- Fixed in the floor of a clear plastic bowl, this part holds the screw-in stem of a water drain and forms its valve seat.
- Heights are from the lower end of the bowl's boss.
- Bowl: 10.16 mm hole; 12.4 mm seal pocket from 4.5 to 6.6 mm for a 10 × 1.5 O-ring; hexagonal socket, 14.3 mm across flats, from 6.6 to 9.0 mm. The bowl's floor is at 7.4 mm.
- A circlip for a 10 mm shaft holds the part from below.
- Stem, shut: a 10 mm shoulder stops at −2.15 mm. A 4.5 × 1 O-ring in a 4.6 mm groove sits at 7.55 to 9.05 mm, and must seal. A 5.5 × 1.5 O-ring in a 5.6 mm groove sits at 1.75 to 3.75 mm, and seals always. Between 9.55 and 14.35 mm the stem is necked to 4.6 mm; M6 × 1 thread follows.
- Opening lowers the stem 3 mm, until its nut lands at 19.35 mm.
- Water at 1.0 MPa. 100,000 a year.

Water, a small thread and seal bores lead to brass. Hexagonal bar, 14 mm across flats, gives the anti-turn shape for nothing; the rest is turned and drilled.

The hexagon sits in the bowl's socket and its underside takes the pressure load, about 79 N on the 10 mm shank; the O-ring passes another 42 N straight to the pocket's floor. Below it a 10 mm shank carries the O-ring and ends in a 9.6 mm groove for the circlip.

Inside, the lower bore is 8 mm and squeezes the larger O-ring by 20%. A 30-degree cone leads to the 6.2 mm seat, which squeezes the smaller one by the same share. When the stem drops 3 mm, that ring leaves the seat and water flows round it; the cone guides it back without cutting it.

Water enters by a 2 mm cross hole above the seat's O-ring, where the stem is necked. The seat's ring never crosses the hole, so its edges cannot nick it. The hole's lower edge is 2 mm above the bowl's floor, so a little water stays behind. M6 thread fills the top 7.5 mm.

The part in FreeCAD (millimetres):

```python
"""Drain housing. Water enters by its cross hole, above the seat's O-ring.

z = 0 is the housing's lower end, 2.15 mm below the lower end of the bowl's boss
"""

import FreeCAD as App
import Part
from FreeCAD import Vector
from math import cos, radians, sin, tan

DRAIN_THREAD = (6, 1)
GUARD_Z = -103
GUARD_T = 1.5
BOWL_FLOOR = 3.8
BOWL_BOSS = (18.2, 3.6)
DRAIN_D, DRAIN_END = 10, 2
CIRCLIP = (9.6, 13.4, 1)  # DIN 471 10 x 1
DRAIN_AF = 14
DRAIN_L = 21.5
DRAIN_SINK = 0.8
DRAIN_BORE, DRAIN_SEAT, DRAIN_INLET = 8, (6.2, 9.7, 14), (2, 12.5)  # seat: bore, from, to; inlet: bore, height
BOWL_Z = GUARD_Z + GUARD_T + 0.2  # underside of the bowl's floor, 0.2 above the floor of the steel guard that the bowl stands in
DRAIN_Z = BOWL_Z - BOWL_BOSS[1] - 0.15 - DRAIN_END
DRAIN_SHANK_L = BOWL_Z + BOWL_FLOOR - DRAIN_SINK - DRAIN_Z


def sketch(points):
    """A closed outline."""
    outline = [Vector(x, 0, z) for x, z in points]
    return Part.Face(Part.makePolygon(outline + outline[:1]))


DRAIN_BORES = [(DRAIN_BORE / 2 + 0.3, 0), (DRAIN_BORE / 2, 0.6), (DRAIN_BORE / 2, DRAIN_SEAT[1] - (DRAIN_BORE - DRAIN_SEAT[0]) / 2 / tan(radians(30))),
               (DRAIN_SEAT[0] / 2, DRAIN_SEAT[1]), (DRAIN_SEAT[0] / 2, DRAIN_SEAT[2])]  # each with a lead-in for its O-ring

r, seat_to, clip = DRAIN_D / 2, DRAIN_SEAT[2], DRAIN_END - CIRCLIP[2] - 0.1
housing = sketch([(0, 0), (r - 0.2, 0), (r, 0.2), (r, clip), (CIRCLIP[0] / 2, clip), (CIRCLIP[0] / 2, DRAIN_END), (r, DRAIN_END),
                  (r, DRAIN_SHANK_L), (0, DRAIN_SHANK_L)]).revolve(Vector(0, 0, 0), Vector(0, 0, 1), 360)

corner_r = DRAIN_AF / 2 / cos(radians(30))
corners = [Vector(corner_r * cos(radians(60 * i)), corner_r * sin(radians(60 * i)), DRAIN_SHANK_L) for i in range(6)]
hexagon = Part.Face(Part.makePolygon(corners + corners[:1])).extrude(Vector(0, 0, DRAIN_L - DRAIN_SHANK_L))
housing = housing.fuse(hexagon).removeSplitter()

bores = sketch([(0, 0), *DRAIN_BORES, (DRAIN_THREAD[0] / 2, seat_to), (DRAIN_THREAD[0] / 2, DRAIN_L),
                (0, DRAIN_L)]).revolve(Vector(0, 0, 0), Vector(0, 0, 1), 360)
housing = housing.cut(bores)

inlet = Part.makeCylinder(DRAIN_INLET[0] / 2, 2 * DRAIN_AF, Vector(0, -DRAIN_AF, DRAIN_INLET[1]), Vector(0, 1, 0))
housing = housing.cut(inlet)

result = housing.removeSplitter()
Part.show(result)
```
